Upper half of a clamp that holds a paddle's steel tube and tilts to trim its sag. Datum: the pivot axis, which runs crosswise at the front.

- Tube: 95.25 mm in diameter, axis 60.45 mm below the pivot, to be centred and gripped over about 300 mm.
- Pivot: a fixed bronze sleeve, 18.96 x 100.3 mm, between two nuts 27.5 mm across corners. Load 2.2 kN down at proof.
- Tilt: an upright M16 rod, 311.2 mm back, carries a nut above and below the jaw's tail. Each bears through a loose washer, 26 mm across and 3 mm thick, which slides 0.8 mm. A hook spanner must reach both nuts. Load 1.8 kN up.
- Range: 1.78° tail-down to 0.8° tail-up.
- Six M8 screws, 27, 155.6 and 284.2 mm back and 58 mm each side, draw up the lower jaw with 3.1 kN each. They are turned from above.
- Room: 152 mm wide, 25 mm above the pivot.
- Clean-room air; 60 a year.

Two 45° faces, 311 mm long, centre the tube, touching it 33.7 mm either side of the middle. The channel's roof clears the tube by 0.8 mm, so only the faces bear. An open channel with straight faces can be milled from 6061-T6 bar with a chamfer cutter; the jaw is then anodised.

The nose is cut to 100 mm wide, so the 100.3 mm sleeve stands 0.3 mm proud and the nuts clamp the sleeve, not the jaw. The 19 mm bore carries 2200/(19 x 100) = 1.2 MPa.

The tail is a 12.7 mm thick plate with a slot that ends in an 18 mm eye round the rod. A 28 mm recess in each face gives the washers 1 mm of movement each way. The upper one presses on about 200 mm², or 1800/200 = 9 MPa. A 57 mm wide pocket beneath makes room for the spanner.

Along the sides, 36.5 mm high flanges carry the clamp screws, with their heads below the 49.2 mm ridge.

The part in build123d (millimetres):

```python
"""Upper jaw. z = 0 is the underside, x = 0 the middle of the length, and the front is toward +x.

The pivot axis is at x = 155.6, z = 33.7. PIVOT_Z and UPPER_TOP are heights above the slide under the clamp.
"""

from build123d import *

M5 = 5
M6 = 6
M8 = 8
M10 = 10
CLEAR = {M5: 5.5, M6: 6.6, M8: 9, M10: 10.5}
CBORE = {M5: 10, M6: 11, M8: 14}
HOUSE_L = 342.9
PIVOT_X = 155.6
PIVOT_Z = 121
SLEEVE_D = 19
ROD_X = -PIVOT_X
WASHER_ROOM = 28
WASHER_SUNK = 4
UPPER_W, UPPER_H, UPPER_TOP, RIDGE_W, FLANGE_H = 133.4, 49.2, 136.5, 100, 36.5
END_L, END_R, TAIL_UNDER = 34, 6, 31.8  # nose and tail
TAIL_SLOT, TAIL_EYE = 16.5, 18  # the slot ends in an eye round the rod
SPANNER_ROOM, ROOM_R = 30, 10  # round the nut under the tail
ROOF_W, ROOF_Z, UPPER_VEE = 57, 21.7, 12.1
CLAMP_X, CLAMP_Y = 128.6, 58
CLAMP_SEAT = 5
ON_FLOOR = (Align.CENTER, Align.CENTER, Align.MIN)


def both(x, y):
    """A pair of places either side of the middle plane."""
    return [(x, -y), (x, y)]


def mirrored(half):
    """A whole outline from its right half."""
    return half + [(-u, v) for u, v in reversed(half)]


def on(z, places):
    return [(x, y, z) for x, y in places]


def facing(origin, outward):
    return Plane(origin, z_dir=outward).location


CLAMP_HOLES = [(x, y) for y in (-CLAMP_Y, CLAMP_Y) for x in (-CLAMP_X, 0, CLAMP_X)]
ROOF_SECTION = mirrored([(ROOF_W / 2 + UPPER_VEE, 0), (ROOF_W / 2, UPPER_VEE), (ROOF_W / 2, ROOF_Z)])

with BuildPart() as jaw:
    for z, height, step_x in ((0, FLANGE_H, HOUSE_L / 2 - END_L), (FLANGE_H, UPPER_H - FLANGE_H, END_L - HOUSE_L / 2)):
        with BuildSketch(Plane.XY.offset(z)):
            Rectangle(HOUSE_L, UPPER_W)
            with Locations(*both(step_x + HOUSE_L / 2, (RIDGE_W + UPPER_W) / 2)):
                RectangleRounded(HOUSE_L, UPPER_W, END_R, mode=Mode.SUBTRACT)
        extrude(amount=height)
    with Locations((-HOUSE_L / 2, 0)):  # the tail, which straddles the tilt rod
        Box(2 * TAIL_UNDER, UPPER_W, FLANGE_H, align=ON_FLOOR, mode=Mode.SUBTRACT)
    with BuildSketch():
        with Locations((ROD_X, 0)):
            RectangleRounded(2 * SPANNER_ROOM, ROOF_W, ROOM_R)
    extrude(amount=FLANGE_H, mode=Mode.SUBTRACT)
    with BuildSketch():
        with Locations((ROD_X, 0)):
            Rectangle(END_L, TAIL_SLOT, align=(Align.MAX, Align.CENTER))
            Circle(TAIL_EYE / 2)
    extrude(amount=UPPER_H, mode=Mode.SUBTRACT)
    with Locations((ROD_X, 0, FLANGE_H), (ROD_X, 0, UPPER_H)):
        Cylinder(WASHER_ROOM / 2, 2 * WASHER_SUNK, mode=Mode.SUBTRACT)
    with BuildSketch(Plane.YZ):
        Polygon(*ROOF_SECTION, align=None)
    extrude(amount=HOUSE_L / 2, both=True, mode=Mode.SUBTRACT)
    with Locations(*on(FLANGE_H, CLAMP_HOLES)):
        CounterBoreHole(CLEAR[M8] / 2, CBORE[M8] / 2, CLAMP_SEAT)
    with Locations(facing((PIVOT_X, 0, PIVOT_Z - UPPER_TOP + UPPER_H), (0, 1, 0))):
        Hole(SLEEVE_D / 2)

result = jaw.part
```
